In a combat robot, two battery packs lie end to end in a hollow beam, 101.6 mm high. This piece closes the beam's front end, stops the packs and shelters a small circuit board.

Heights are from the floor it stands on, sideways distances from the robot's middle.

- It stands between two walls 88.9 mm apart. The floor has two 9 mm holes at ±22 mm, 26 mm ahead of the beam's end.
- The packs weigh 2.5 kg together and press at 42 mm height. At 20 g that is 490 N forward.
- The board, 50 × 64 mm, goes on the front side, centred 1 mm off the middle at 58 mm height. Its M3 screws are 41 mm apart sideways and 55 mm in height.
- Three leads pass through in grommets for 12 mm holes: at +35.5 mm (54 and 77 mm high) and at -34 mm (82 mm high).
- Metal debris flies about. One piece a year.

A short length of channel stood on edge does all three jobs, though it shelters the board only from above and behind. Its web closes the beam, its lower flange is the foot, and its upper flange roofs the board. I saw it from 101.6 × 44.45 × 6.35 mm stock in 6061-T6, which matches the beam's height. At 88.7 mm long it drops between the walls with 0.2 mm of play.

Two 9 mm holes in the lower flange take M8 bolts. The packs' 490 N at 42 mm height tips it with only 21 N m.

The web is thick enough to tap, so four M3 threads hold the board without nuts on the battery side. Three 12 mm holes take the grommets, which keep the leads off the metal edges. They lie outside the board's outline, so the leads run past it.

The channel is open in front and at both ends, so debris can still reach the board. It switches the weapon, and a chip across its joints could start the disc. So I have asked the board's designer for a coat of insulating lacquer on both sides, about 0.1 mm thick, with the plug contacts and screw holes masked. A chip that lodges there then lies on lacquer, and the plugs cover their own contacts. The board mustn't go in before it has this coat. The coat changes nothing on this piece: the board's screws stay where they are.

The model, in OpenSCAD:

```openscad
/*
Bulkhead, laid on its back: x runs sideways, y down from half its height, and z forward from the beam's end.

The constants count heights from the ground, 69.85 below the floor it stands on, and lengths from the wheel axle, negative forward.
*/

$fn = 96;
eps = 0.01;

CHANNEL_W = 101.6;
CHANNEL_H = 44.45;
WALL = 6.35;
INSIDE_W = CHANNEL_W - 2 * WALL;
BLOCK_W = INSIDE_W - 0.2;  // the two walls are flanges of the same stock: 0.2 under the gap between them as it measures
DECK_Z = 63.5;  // underside of the floor that it stands on, which is one WALL thick
BED_Z = DECK_Z + WALL;
SPINE_Z = BED_Z + CHANNEL_W / 2;
CLEAR_8 = 9.0;
SPINE_END = -395;
BULKHEAD_L = BLOCK_W;
BULKHEAD_BOLTS = [for (y = [-22, 22]) [-421, y]];
PLUS_Z = 124;
MINUS_Z = 147;
GROMMET_D = 12;
SIGNAL_Y = -34;
SIGNAL_Z = 152;
FUSE_Y = 35.5;
BULKHEAD_GROMMETS = [[FUSE_Y, PLUS_Z], [FUSE_Y, MINUS_Z], [SIGNAL_Y, SIGNAL_Z]];
BOARD_Y = 1;
BOARD_Z = 128;
BOARD_SCREWS = [for (x = [-20.5, 20.5], y = [-27.5, 27.5]) [x, y]];

// The stock channel's section: back on y = 0, flanges up.
module channel_section() {
    difference() {
        translate([-CHANNEL_W / 2, 0])
            square([CHANNEL_W, CHANNEL_H]);
        translate([-INSIDE_W / 2, WALL])
            square([INSIDE_W, CHANNEL_H]);
    }
}

// A hole through the channel's back.
module back_hole(d) {
    translate([0, 0, -eps])
        cylinder(h = WALL + 2 * eps, d = d);
}

BULKHEAD_TAPS = [for (s = BOARD_SCREWS) [BOARD_Y + s[0], SPINE_Z - BOARD_Z + s[1]]];
BULKHEAD_WAYS = [for (g = BULKHEAD_GROMMETS) [g[0], SPINE_Z - g[1]]];
BULKHEAD_HOLES = [for (b = BULKHEAD_BOLTS) [b[1], CHANNEL_W / 2, SPINE_END - b[0]]];

module bulkhead() {
    difference() {
        translate([-BULKHEAD_L / 2, 0, 0])
            rotate([90, 0, 90])
                linear_extrude(height = BULKHEAD_L)
                    channel_section();
        for (p = BULKHEAD_TAPS)
            translate(p) back_hole(3);
        for (p = BULKHEAD_WAYS)
            translate(p) back_hole(GROMMET_D);
        for (p = BULKHEAD_HOLES)
            translate(p + [0, eps, 0])
                rotate([90, 0, 0])
                    cylinder(h = WALL + 2 * eps, d = CLEAR_8);
    }
}

bulkhead();
```
